Front half of a 125 mm hand-operated lathe chuck. It guides three jaws and covers the spiral disc driving them. Depths (mm) run back from the front face; angles start at jaw 1.

- Jaws at 0, 120, 240°: 20 wide; side grooves 3.5 deep, 8 high, centred at depth 9; teeth reach depth 20. Each carries 8 kN radially, 16 ahead of the face.
- Disc: diameter 96.5, bore 43, crest at depth 17.6, ridge 3.5 wide; pushes forward with 3.1 kN.
- Rear half: joint at depth 39, spigot 97 x 5, central opening floor at 31.5; six M6 screws on a 110 circle from 30°, entering 11.5; 5 mm dowel at radius 55, 15°, standing out 6.
- Three 26 mm bearing sleeves centred on the joint at 60, 180, 300°, half in each body.
- 30 mm bar passes through.
- Grease nipple, 6 x 7, in the face.
- Emblem disc, 20 x 0.5, glued into the face at radius 49, 180°.
- Chips, coolant. 3,000 yearly.

Jaw tipping settles the slots. The teeth push about 19 mm behind the face and the work 16 mm ahead of it, so each jaw applies 8 kN x 35 mm = 280 N·m. Ribs 3 mm wide and just under 8 mm high on each slot wall hold it, with 0.015 mm play.

At this volume a C45 forging, turned and milled, suits the shape. Face, guides and pocket floor are induction hardened and ground; the threads stay soft. The slots run from bore to rim, so a T-slot cutter can pass through, and are 21 mm deep, which clears the jaw teeth by 1 mm.

The pocket is 97 mm across, for both disc and spigot. Its floor takes the disc's thrust out to a relief at 89 mm diameter. A 42 mm hub round the 35 mm bore reaches to depth 31, inside the disc, and keeps chips out. The grease passage is 5 mm wide, so the 3.5 mm ridge can never shut it.

The part in FreeCAD (millimetres):

```python
"""Front body."""

import math

import FreeCAD as App
import Part
from FreeCAD import Vector

BODY_R, BORE_R = 62.5, 17.5
SEAM_Z = -39
RIM_CHAMFER, BORE_CHAMFER, EDGE = 1.2, 1, 0.4
GUIDE_PLAY = 0.015
SLOT_ANGLES, PINION_ANGLES = (0, 120, 240), (180, 300, 60)
POCKET_R = 48.5
POCKET_Z = -17.6
FLOOR_R, RELIEF_Z = 44.5, -17.4  # the spiral's crest bears on the pocket's floor, out to a relief
HUB_R = 21
HUB_Z = -31
SCREW_D = 6
SCREW_R = 55
SCREW_ANGLES = range(30, 390, 60)
SCREW_CORE = 5
TAP_DEPTH = 14
CORE_DEPTH = 17
DOWEL_ANGLE = 15
DOWEL_OUT = 6
DOWEL_HOLE = 5.1
NIPPLE_R, NIPPLE_ANGLE, NIPPLE_D, NIPPLE_LENGTH, NIPPLE_SINK = 28.5, 60, 6, 7, 0.3
NIPPLE_SEAT, GREASE_D = NIPPLE_SINK + NIPPLE_LENGTH, 5  # the passage is too wide for the spiral's ridge to shut
EMBLEM_AT = Vector(-49, 0, 0)
EMBLEM_SEAT = 20.6
EMBLEM_DEPTH = 0.8
SLOT_W, SLOT_Z = 20, -21
RIB_Z = -9
RIB_H = 8
RIB_GAP = 14
DOTS, DOT_D = (58, 55, 52), 2  # one, two or three dots match each jaw to its slot
TOE_R = 34  # the cut for the sleeve seats starts here, inside the pocket
SLEEVE_D = 26
MOUTH_D = 30


def polar(radius, angle, z=0):
    a = math.radians(angle)
    return Vector(radius * math.cos(a), radius * math.sin(a), z)


def around(shape, angles):
    """Copies of a shape, turned about z."""
    return [shape.rotated(Vector(0, 0, 0), Vector(0, 0, 1), a) for a in angles]


def turned(*outline):
    """A solid of revolution about z, from (radius, z) corners."""
    points = [Vector(r, 0, z) for r, z in outline]
    face = Part.Face(Part.makePolygon(points + points[:1]))
    return face.revolve(Vector(0, 0, 0), Vector(0, 0, 1), 360)


def sleeve_seat(floor):
    """Bore with a 60 degree mouth; half of it lies in each body."""
    sink = (MOUTH_D - SLEEVE_D) / 2 / math.tan(math.radians(30))
    return turned((0, floor), (SLEEVE_D / 2, floor), (SLEEVE_D / 2, BODY_R - sink), (MOUTH_D / 2, BODY_R), (0, BODY_R + 1))


body = turned((BORE_R + BORE_CHAMFER, 0), (BORE_R, -BORE_CHAMFER), (BORE_R, HUB_Z + BORE_CHAMFER),
              (BORE_R + BORE_CHAMFER, HUB_Z), (HUB_R - EDGE, HUB_Z), (HUB_R, HUB_Z + EDGE), (HUB_R, POCKET_Z),
              (FLOOR_R, POCKET_Z), (POCKET_R, RELIEF_Z), (POCKET_R, SEAM_Z + EDGE),
              (POCKET_R + EDGE, SEAM_Z), (BODY_R - EDGE, SEAM_Z), (BODY_R, SEAM_Z + EDGE),
              (BODY_R, -RIM_CHAMFER), (BODY_R - RIM_CHAMFER, 0))

# Jaw slots, with a guide rib on each wall
slot_length = BODY_R + 1
rib_w, rib_h = (SLOT_W - RIB_GAP) / 2, RIB_H - GUIDE_PLAY
slot = Part.makeBox(slot_length, SLOT_W, -2 * SLOT_Z, Vector(0, -SLOT_W / 2, SLOT_Z))
for y in (-SLOT_W / 2, RIB_GAP / 2):
    slot = slot.cut(Part.makeBox(slot_length, rib_w, rib_h, Vector(0, y, RIB_Z - rib_h / 2)))
for tool in around(slot, SLOT_ANGLES):
    body = body.cut(tool)

for number, a in enumerate(SLOT_ANGLES, 1):
    for x in DOTS[:number]:
        body = body.cut(Part.makeCone(0, DOT_D / 2, DOT_D / 2, polar(x, a, SLOT_Z - DOT_D / 2)))

seat = sleeve_seat(TOE_R).rotated(Vector(0, 0, 0), Vector(0, 1, 0), 90).translated(Vector(0, 0, SEAM_Z))
for tool in around(seat, PINION_ANGLES):
    body = body.cut(tool)

body = body.cut(Part.makeCylinder(DOWEL_HOLE / 2, DOWEL_OUT + 2, polar(SCREW_R, DOWEL_ANGLE, SEAM_Z)))

for a in SCREW_ANGLES:
    place = polar(SCREW_R, a, SEAM_Z)
    body = body.cut(Part.makeCylinder(SCREW_D / 2, TAP_DEPTH, place))
    body = body.cut(Part.makeCylinder(SCREW_CORE / 2, CORE_DEPTH, place))

body = body.cut(Part.makeCylinder(NIPPLE_D / 2, NIPPLE_SEAT, polar(NIPPLE_R, NIPPLE_ANGLE, -NIPPLE_SEAT)))
body = body.cut(Part.makeCone(NIPPLE_D / 2, NIPPLE_D / 2 + EDGE, EDGE, polar(NIPPLE_R, NIPPLE_ANGLE, -EDGE)))
body = body.cut(Part.makeCylinder(GREASE_D / 2, -SLOT_Z, polar(NIPPLE_R, NIPPLE_ANGLE, SLOT_Z)))

body = body.cut(Part.makeCylinder(EMBLEM_SEAT / 2, EMBLEM_DEPTH, EMBLEM_AT - Vector(0, 0, EMBLEM_DEPTH)))

result = body.removeSplitter()
Part.show(result)
```
